A cable reel under a rail cart is driven by a chain from a 27 kg geared motor, which hangs by its feet from the plate to be designed here. Two steel channels run along the cart with level undersides; their backs are 165 mm to each side of the middle, and their flanges point outward for 80 mm. The plate lies against these undersides. The motor has four M10 bolts, 120 mm apart across the cart and 170 mm along it, centred 70 mm left of the middle. The chain runs lengthwise and pulls with 650 N; the motor must shift 8 mm either way to tension it. Twenty a year.

The job is to bridge two channels and let the motor slide. A flat plate of S235, 460 x 230 x 12 mm, does both, and the laser cuts outline and slots together.

At 460 mm it overlaps each channel by 65 mm and stops 15 mm short of the flange's edge, which leaves a ledge for the fillet weld. The 230 mm length covers the bolt pattern with room for washers.

The four holes are slots of 28 x 12 mm, set along the chain. An M10 bolt moves 9 mm each way in them, enough for the 8 mm asked. Across the chain the play is only 2 mm, but over the bolts' 170 mm that still lets the motor skew by 0.7 degrees, so the sprockets are lined up with a straightedge before the bolts are tightened.

Strength isn't the limit. The motor's 265 N in the middle of the 330 mm gap gives 22 N m, or 4 MPa; the thickness serves stiffness under the chain's pull.

The model, in FreeCAD:

```python
"""Reel motor plate."""

import FreeCAD as App
import Part
from FreeCAD import Vector

THIN = 12
BEARER_W = 80
BEARER_X = 165
CHAIN_X = -285
REEL_MOTOR_FACE = CHAIN_X + 25
REEL_MOTOR_FOOT = 190
REEL_MOTOR_BOLTS = [(REEL_MOTOR_FACE + REEL_MOTOR_FOOT + x, y) for x in (-60, 60) for y in (-85, 85)]


def slot(x, y, length, width):
    """A slot through the plate, long in y, centred on x, y."""
    r = width / 2
    h = length / 2 - r
    z = -THIN / 2
    a = Vector(x + r, y - h, z)
    b = Vector(x + r, y + h, z)
    c = Vector(x - r, y + h, z)
    d = Vector(x - r, y - h, z)
    wire = Part.Wire([
        Part.LineSegment(a, b).toShape(),
        Part.Arc(b, Vector(x, y + h + r, z), c).toShape(),
        Part.LineSegment(c, d).toShape(),
        Part.Arc(d, Vector(x, y - h - r, z), a).toShape(),
    ])
    return Part.Face(wire).extrude(Vector(0, 0, THIN))


width = 2 * (BEARER_X + BEARER_W - 15)
plate = Part.makeBox(width, 230, THIN, Vector(-width / 2, -115, -THIN / 2))
plate = plate.cut([slot(x, y, 28, 12) for x, y in REEL_MOTOR_BOLTS])  # slots to tension the chain

result = plate
Part.show(result)
```
